- Spreads the push of a powered leg strut over the front of a teenager's thigh.
- The thigh with its padding is taken as an upright drum, 139 mm across. All positions are from its axis.
- The strut ends in a block 14 mm wide with a 4 mm pin, level, 77.5 mm in front. The plate tilts about that pin; an O-ring on each side of the block needs a 1.6 mm gap. The block's nose reaches 5.4 mm behind the pin, and its two flats stop on the plate at 15 degrees of tilt either way. The strut's back lies 5.5 mm in front of the pin, and the plate has to stay clear of it.
- A strap on one side and a strap buckle's tongue on the other are riveted on at 49 degrees from the front, two 3 mm rivets each, 20 mm apart in height. Rivet grip is 4 mm, of which strap or tongue takes 1.5.
- Peak load: 100 N, pushing on the thigh or pulling on the straps.
- Sweat, body heat, knocks. 600 a year.

A curved shell with two lugs would waste much metal if milled, so I mould it in PA6 with 30 percent glass, which is tough and stands sweat.

The shell has a 72 mm outer radius and is 2.5 mm thick, as the rivet grip asks. It reaches 56 degrees to each side, just past the rivets, and is 84 mm high. Pushing, 100 N over 119 x 84 mm is 0.01 MPa on the thigh. Spread evenly, that pressure bends the plate's middle with 0.01 x 84 x 72² x (1 - cos 56°) = 1900 Nmm, or 1.9 Nm. Pulling, each strap draws with 66 N and bends the middle with about 1.6 Nm. Both sums let the pin's load meet the plate in its very middle; the lugs stand to either side of it, so the true moments are smaller. Over a section modulus of 84 x 2.5² / 6 = 88 mm³ pushing gives 22 MPa and pulling 18 MPa.

The lugs are 4 mm thick, with inner faces 17.2 mm apart for block and rings. Their inner edges are bevelled so that the rings slip in. The pin bore and the rivet holes don't point the way the mould opens. I drill them afterwards, at 4.1 and 3.1 mm, and the tool needs no slides.

The part in build123d (millimetres):

```python
"""Thigh plate."""

import math
from build123d import *

DRAFT = 1


def all_round(*points):
    """A closed outline from its right half."""
    return [*points, *((-x, y) for x, y in reversed(points) if x)]


DRAG_GAP = 1.6
PIVOT_SIZE = (20, 14)
PIVOT_OFF = 5.5
PIVOT_PIN = 4
PIVOT_PLAY = 0.1
LUG_R = 5
LUG_LEAD_IN = 0.8
CUFF_R, THIGH_PLATE_T, THIGH_PLATE_H, THIGH_PLATE_SPAN, LUG_T = 72, 2.5, 84, 56, 4
RIVET_ANGLE, RIVET_Y = 49, 10  # from the front


def outline(points, radius=0.0, plane=Plane.XY):
    """A polygon, with its corners rounded."""
    face = Face(Wire.make_polygon(points))
    face = face if face.normal_at().Z > 0 else Face(Wire.make_polygon(points[::-1]))
    return plane * (face.fillet_2d(radius, face.vertices()) if radius else face)


def rod(diameter, low, high, draft=0.0):
    """A round body on the z axis; with draft it widens upward."""
    start = Plane.XY.offset(low)
    if draft:
        return Solid.make_cone(diameter / 2, diameter / 2 + (high - low) * math.tan(math.radians(draft)), high - low, start)
    return Solid.make_cylinder(diameter / 2, high - low, start)


def moulded_piece(skin, hollow):
    with BuildPart() as piece:
        add(skin)
        add(hollow, mode=Mode.SUBTRACT)
    return piece.part


RIVET_HOLES = [Rot(side * RIVET_ANGLE, 0, 0) * Pos(y, 0, CUFF_R) for side in (1, -1) for y in (RIVET_Y, -RIVET_Y)]
THIGH_PLATE_FOOT = (CUFF_R - THIGH_PLATE_T) * math.cos(math.radians(THIGH_PLATE_SPAN))
LUG_Y = PIVOT_SIZE[1] / 2 + DRAG_GAP


def thigh_plate_forms():
    """X runs down the thigh's axis, Z forward."""
    half = CUFF_R * math.sin(math.radians(THIGH_PLATE_SPAN))
    drum = lambda radius: Rot(0, 90, 0) * rod(2 * radius, -60, 60)
    plan = outline(all_round((THIGH_PLATE_H / 2, -half), (THIGH_PLATE_H / 2, half)), 6)
    skin = drum(CUFF_R) & Solid.extrude_taper(Pos(0, 0, THIGH_PLATE_FOOT) * plan, (0, 0, 40), DRAFT)
    with BuildSketch(Plane.XZ.offset(-LUG_Y)) as lug:
        with Locations((0, CUFF_R + PIVOT_OFF)):
            Circle(LUG_R)
        add(outline(all_round((8, CUFF_R - 2), (LUG_R - 0.25, CUFF_R + PIVOT_OFF + 1.4))))
    root = Pos(0, LUG_Y + LUG_T / 2, CUFF_R - 2) * Face.make_rect(20, LUG_T)
    lug = Solid.extrude(Pos(0, -1) * lug.sketch.face(), (0, LUG_T + 2, 0)) & Solid.extrude_taper(root, (0, 0, 15), 0.6)
    lug = lug.split(Plane((0, LUG_Y + LUG_LEAD_IN, CUFF_R + PIVOT_OFF + LUG_R), z_dir=(0, -1.5, 1)), Keep.BOTTOM)
    return skin.fuse(lug, lug.mirror(Plane.XZ)), drum(CUFF_R - THIGH_PLATE_T)


with BuildPart() as piece:
    add(moulded_piece(*thigh_plate_forms()))
    add(Pos(0, 0, CUFF_R + PIVOT_OFF) * Rot(90, 0, 0) * rod(PIVOT_PIN + PIVOT_PLAY, -20, 20), mode=Mode.SUBTRACT)
    add([place * rod(3.1, -4, 1) for place in RIVET_HOLES], mode=Mode.SUBTRACT)

result = piece.part
```
